A robot's forearm needs a cover over its top and sides. It shields the 7 mm tool lead and carries a plate on each side, fixed by M5 screws at (524, 8), (504, 55) and (300, 66). Coordinates are mm forward of the elbow and above the forearm's line.

It rests on two posts, 188 mm up, at 200 and 700 forward. An 80 mm wide rail lies on top, and M8 screws 20 mm either side of the middle go through both. The forearm's body is up to 224 mm wide.

Keep clear of five things. On the left, a motor's top at 55 high reaches to 96 forward. On the right, turning screw heads come within 118 mm of the middle, up to 163 mm round a point 41 below the elbow end of the line, and a turning stop dog comes within 124 mm, up to 231 mm round the same point. Also on the right, the fixed stop that the dog meets stands out from the forearm to 154 mm from the middle, and reaches 235 forward and 135 high. On the left, a cable strip, 118 to 121 mm from the middle and −16 to 24 high, runs from 215 to 500. 300 a year.

The load is small and the piece is long, 800 mm, so it is folded from 2 mm sheet. Four bends of 45° give a flat top, two slopes and two skirts. The top is 124 mm wide, enough for the rail, which clamps it to the posts. The skirts stand 244 mm apart inside, at least 10 mm off the forearm's body, and the lead runs in that space.

The lower edge follows the neighbours. At the rear it stays 75 mm or more above the line, over the motor. Along most of the cable strip it runs at 30 to 33 mm. From 477 mm forward it drops to carry the plates' lowest screws, and passes outside the strip's end with 1 mm to spare. On the right the skirt is cut away up to 235 mm forward, together with 16 mm of the slope, so it clears the fixed stop, and the turning dog and screw heads pass.

5052-H32 folds without cracking at a 4 mm inside radius. The laser cuts outline, vents, slots and holes in the flat blank, and powder coating follows.

The model, in build123d:

```python
"""Guide cover."""

import math
from collections import namedtuple
from build123d import *

Holes = namedtuple("Holes", "face points d depth pitch", defaults=[0])  # with a pitch they are tapped to that depth
WAYS = {"+X": (1, 0, 0), "-X": (-1, 0, 0), "+Y": (0, 1, 0), "-Y": (0, -1, 0), "+Z": (0, 0, 1), "-Z": (0, 0, -1)}
CLEAR = {3: 3.4, 4: 4.5, 5: 5.5, 6: 6.6, 8: 9, 10: 11, 12: 13.5, 16: 17.5, 24: 25}


def facing(way, x=0, y=0, z=0):
    """A face at that place which looks that way. Its first axis is x, or y if it looks along x."""
    return Plane((x, y, z), x_dir=WAYS["+Y" if "X" in way else "+X"], z_dir=WAYS[way])


def polar(r, angle):
    return r * math.cos(math.radians(angle)), r * math.sin(math.radians(angle))


def symmetric(half):
    return half + [(-u, *rest) for u, *rest in half[::-1]]


def clear(face, points, size, depth):
    return Holes(face, points, CLEAR[size], depth)


ARM_POSTS, POST_TOP = (200, 700), 188
POST_SCREWS = [(x, y) for x in ARM_POSTS for y in (-20, 20)]
GUIDE_T, GUIDE_BEND, GUIDE_HALF, GUIDE_TOP_HALF, GUIDE_FROM, GUIDE_TO = 2, 4, 122, 62, 72, 872
GUIDE_SIDE = [(GUIDE_TO, 98, 10), (745, 0, 30), (598, 4, 30), (529, -23, 20), (477, 30, 20), (227, 33, 10), (211, 69, 10), (100, 75, 20), (GUIDE_FROM, 112, 10)]  # x, z
GUIDE_VENTS = [(x, z) for x in (122, 162, 202) for z in (92, 108)]
PANEL_SCREWS, GUIDE_SLOTS, GUIDE_SLOT, GUIDE_SLOT_UP = [(524, 8), (504, 55), (300, 66)], (115, 273), (12, 46), 22
RAIL_Z = POST_TOP + GUIDE_T


def outline(points):
    """A flat face through corners (u, v) or (u, v, radius)."""
    spots, runs = [Vector(p[0], p[1]) for p in points], []
    for k, (p, at) in enumerate(zip(points, spots)):
        if len(p) < 3 or not p[2]:
            runs.append([at])
            continue
        back, on = (spots[k - 1] - at).normalized(), (spots[(k + 1) % len(spots)] - at).normalized()
        half = math.radians(back.get_angle(on)) / 2
        reach = p[2] / math.tan(half)
        runs.append([at + back * reach, at + (back + on).normalized() * (p[2] / math.sin(half) - p[2]), at + on * reach])
    return joined(runs)


def hull(circles, margin=0):
    """The face that wraps circles (u, v, radius), given anticlockwise."""
    normals = [math.degrees(math.atan2(b[1] - a[1], b[0] - a[0]) - math.acos((a[2] - b[2]) / math.dist(a[:2], b[:2]))) for a, b in zip(circles, circles[1:] + circles[:1])]
    runs = []
    for k, (u, v, r) in enumerate(circles):
        turn = (normals[k] - normals[k - 1]) % 360
        runs.append([Vector(u, v) + Vector(*polar(r + margin, normals[k - 1] + turn * share)) for share in (0, 0.5, 1)])
    return joined(runs)


def joined(runs):
    """A face from corners and three-point arcs, with straight lines between them."""
    edges = []
    for run, following in zip(runs, runs[1:] + runs[:1]):
        if len(run) == 3:
            edges.append(Edge.make_three_point_arc(*run))
        if (following[0] - run[-1]).length > 1e-6:
            edges.append(Edge.make_line(run[-1], following[0]))
    return Face(Wire(edges))


def oblong(u0, u1, v0, v1, r=0):
    return outline([(u0, v0, r), (u1, v0, r), (u1, v1, r), (u0, v1, r)])


def pad(face, shape, depth, mode=Mode.ADD):
    """Extrudes a sketch from a face inward; a negative depth goes outward."""
    extrude(face * shape, amount=depth, dir=-face.z_dir, mode=mode)


def to_axis(profile):
    return [(0, profile[0][1]), *profile, (0, profile[-1][1])]


def drill_depth(holes):
    return holes.depth + 2 * holes.pitch


def drill(*patterns):
    for holes in patterns:
        r, core = holes.d / 2, (holes.d - holes.pitch) / 2
        steps = [(r, 0), (r, -holes.depth)] + [(core, -holes.depth), (core, -drill_depth(holes))] * bool(holes.pitch)
        tool = Solid.revolve(Plane.XZ * outline(to_axis(steps)), 360, Axis.Z)
        with Locations(*[holes.face.location * Pos(u, v) for u, v in holes.points]):
            add(tool, mode=Mode.SUBTRACT)


def key_shape(width, length):
    return hull([(side * (length - width) / 2, 0, width / 2) for side in (1, -1)])


GUIDE_KNEE = POST_TOP - (GUIDE_HALF - GUIDE_TOP_HALF)
VENT, GUIDE_NOTCH_X, GUIDE_NOTCH_UP = (6, 28), 235, 16  # the notch clears the elbow on the right

mitre = GUIDE_T * math.tan(math.radians(22.5))
inner = [(GUIDE_HALF, -40), (GUIDE_HALF, GUIDE_KNEE, GUIDE_BEND), (GUIDE_TOP_HALF, POST_TOP, GUIDE_BEND)]
outer = [(GUIDE_HALF + GUIDE_T, -40), (GUIDE_HALF + GUIDE_T, GUIDE_KNEE + mitre, GUIDE_BEND + GUIDE_T), (GUIDE_TOP_HALF + mitre, RAIL_Z, GUIDE_BEND + GUIDE_T)]
with BuildPart() as cover:
    pad(facing("+X", GUIDE_TO), outline(symmetric(outer) + symmetric(inner)[::-1]), GUIDE_TO - GUIDE_FROM)
    side = facing("-Y", y=-2 * GUIDE_HALF)
    pad(side, outline([(GUIDE_FROM, RAIL_Z + 1), (GUIDE_TO, RAIL_Z + 1), *GUIDE_SIDE]), 4 * GUIDE_HALF, Mode.INTERSECT)
    pad(facing("+X", GUIDE_NOTCH_X, -GUIDE_HALF, GUIDE_KNEE), Rot(0, 0, 45) * oblong(-200, GUIDE_NOTCH_UP, -150, 20), GUIDE_NOTCH_X, Mode.SUBTRACT)
    for vent in GUIDE_VENTS:
        pad(side, Pos(*vent) * key_shape(*VENT), 4 * GUIDE_HALF, Mode.SUBTRACT)
    slope = Plane((0, GUIDE_HALF, GUIDE_KNEE), x_dir=WAYS["+X"], z_dir=(0, 1, 1))
    for x in GUIDE_SLOTS:
        pad(slope, Pos(x, -GUIDE_SLOT_UP) * key_shape(*GUIDE_SLOT), -GUIDE_T, Mode.SUBTRACT)
    drill(clear(facing("+Z", z=RAIL_Z), POST_SCREWS, 8, GUIDE_T), clear(side, PANEL_SCREWS, 5, 4 * GUIDE_HALF))

result = cover.part
```
